A wedge closes a clamp's jaws by pushing a roller on each jaw's upper end. Two ears, one each side of the roller, join it to the jaw. With two jaws a machine, that makes 800 ears a year.

From the jaw's pivot, y outward and z up:
- a steel hinge tube, 33.7 mm across, lies on the pivot;
- the jaw's steel plate touches the tube's outer side and runs down from there, leaning outward by 25° from plumb;
- the roller, 40 mm across and 21 mm wide, turns on a 17 mm pin at y = −89, z = 78.

The wedge is wider than the roller and pushes it with up to 11 kN, outward and 6.5° down. Only the roller may touch the wedge. Expect grit, damp and shocks.

Each ear is a lever that takes half of 11 kN at its upper end. It bends most beside the hinge tube, where it is about 54 mm wide and the push has an arm of some 65 mm. In 8 mm plate that gives roughly 90 MPa, which leaves S355 a margin for shocks.

From there the ear tapers to a nose of 17 mm radius round the pin. The nose stays 3 mm inside the roller's rim, so it can't rub on the wedge.

An open round recess fits over the tube with 0.2 mm to spare, and the ear is welded to both tube and plate. A toe follows the plate for 45 mm past the pivot and thins out to 4 mm, so that stiffness doesn't end abruptly at the weld. The outline is flat and is laser-cut. The pin hole is cut small, and each pair is reamed in line after welding.

CAD program (FreeCAD, mm):

```python
"""Jaw ear. A pair of them carries the roller.

From the jaw's pivot, x points outward and y up; z runs along the pin.
"""

import math
import FreeCAD as App
import Part
from FreeCAD import Vector

WELD_GAP = 0.2  # root gap of a coped or notched joint
ROLLER_PIN_D = 17
JAW_SLANT = 25
HINGE_D = 33.7
EAR_PIN = (-89, 78)
EAR_R = 17
EAR_T = 8
EAR_BACK = (-42, -10)
EAR_TOE = 45
TOE_DEPTH = 4
SLANT_COS, SLANT_SIN = math.cos(math.radians(JAW_SLANT)), math.sin(math.radians(JAW_SLANT))


def tangent_point(point, centre, r, side):
    """Where a line from the point touches the circle; side is 1 or -1."""
    way = math.atan2(point[1] - centre[1], point[0] - centre[0]) + side * math.acos(r / math.dist(point, centre))
    return (centre[0] + r * math.cos(way), centre[1] + r * math.sin(way))


eye = EAR_PIN
nose = EAR_R
hole = ROLLER_PIN_D
toe = EAR_TOE

r = HINGE_D / 2
cope = r + WELD_GAP


def slanted(out, down):
    return (out * SLANT_COS + down * SLANT_SIN, out * SLANT_SIN - down * SLANT_COS)


lip = slanted(r - EAR_T / 2, -cope)
nose_start = tangent_point(lip, eye, nose, 1)
nose_end = tangent_point(EAR_BACK, eye, nose, -1)


def line(a, b):
    return Part.LineSegment(Vector(*a), Vector(*b)).toShape()


def arc(a, b, c):
    return Part.Arc(Vector(*a), Vector(*b), Vector(*c)).toShape()


edge = [
    line(slanted(r, toe), slanted(r, cope)),
    line(slanted(r, cope), slanted(0, cope)),
    arc(slanted(0, cope), slanted(-cope, 0), slanted(0, -cope)),
    line(slanted(0, -cope), lip),
    line(lip, nose_start),
    arc(nose_start, (eye[0] - nose, eye[1]), nose_end),
    line(nose_end, EAR_BACK),
    line(EAR_BACK, slanted(r - TOE_DEPTH, toe)),
    line(slanted(r - TOE_DEPTH, toe), slanted(r, toe)),
]
lever = Part.Face(Part.Wire(edge)).extrude(Vector(0, 0, EAR_T))
lever = lever.cut(Part.makeCylinder(hole / 2, EAR_T + 2, Vector(eye[0], eye[1], -1)))

result = lever
Part.show(result)
```
